Hinge journal for a sprung spray head that gives way when it meets a clod, swinging 60° either way.

Datum: the outboard face of a fixed 4 mm bracket, on the hinge axis, z outboard. The bracket has a 6.6 mm hole there. A nylon washer, 13 mm bore and 0.5 mm thick, lies on it, then the head's plate: 4 mm thick with a 12 mm reamed hole. The plate must swing freely but not wobble.

Beyond the plate sits a torsion spring, 18.3 mm long, 19.5 mm inside and 24.5 mm outside. It closes to 18.9 mm inside at full swing, and must not slide off.

Forces are small: about 13 N fore and aft, or a 50 N snag sideways, at 130 mm from the axis. The hinge is sprayed with fertilizer and is never oiled. Four a year.

Fertilizer and no oil call for stainless steel. 303 turns easily, and one stepped piece can guide both the plate and the spring.

The journal is 11.95 mm in the 12 mm hole. It is 4.7 mm long: washer, plate and 0.2 mm of end play. So the screw can be tight while the head still swings.

The next step is 17 mm in diameter. It traps the plate and leaves nearly 1 mm all round inside the spring at its tightest. It is 20 mm long, which gives the 18.3 mm coil room. A 24 mm flange, 2 mm thick, keeps the coil on.

An M6 thread 11 mm deep in the bracket end takes a screw from behind. Journal, bore and thread are turned in one chucking, then the piece is parted and faced. It goes in last, through spring and plate.

CAD program (build123d, mm):

```python
"""Arbor. z = 0 bears on the valve bracket. The head swings on its journal, and the spring lies behind its flange."""

from build123d import *

PILOT = 0.05  # play of a turned spigot in a reamed or milled seat
PIVOT_PLAY = 0.2
BRACKET_T = 4
HEAD_GAP = 0.5
ARBOR_JOURNAL, ARBOR_D, ARBOR_LONG, ARBOR_FLANGE_D, ARBOR_FLANGE_T = 12, 17, 20, 24, 2


def half_section(points):
    """The section of a round piece about z, from (diameter, z) pairs."""
    with BuildSketch(Plane.XZ) as section:
        Polygon(*[(d / 2, z) for d, z in points], align=None)
    return section.sketch


ARBOR_STEP = HEAD_GAP + BRACKET_T + PIVOT_PLAY
ARBOR_END, ARBOR_TAP = ARBOR_STEP + ARBOR_LONG + ARBOR_FLANGE_T, 11
ARBOR_NOSE = [(ARBOR_JOURNAL - PILOT - 0.6, 0), (ARBOR_JOURNAL - PILOT, 0.3), (ARBOR_JOURNAL - PILOT, ARBOR_STEP), (ARBOR_D, ARBOR_STEP),
    (ARBOR_D, ARBOR_STEP + ARBOR_LONG), (ARBOR_FLANGE_D, ARBOR_STEP + ARBOR_LONG)]

with BuildPart() as arbor:
    revolve(half_section([(6, 0), *ARBOR_NOSE, (ARBOR_FLANGE_D, ARBOR_END), (5, ARBOR_END), (5, ARBOR_TAP), (6, ARBOR_TAP)]), Axis.Z)

result = arbor.part
```
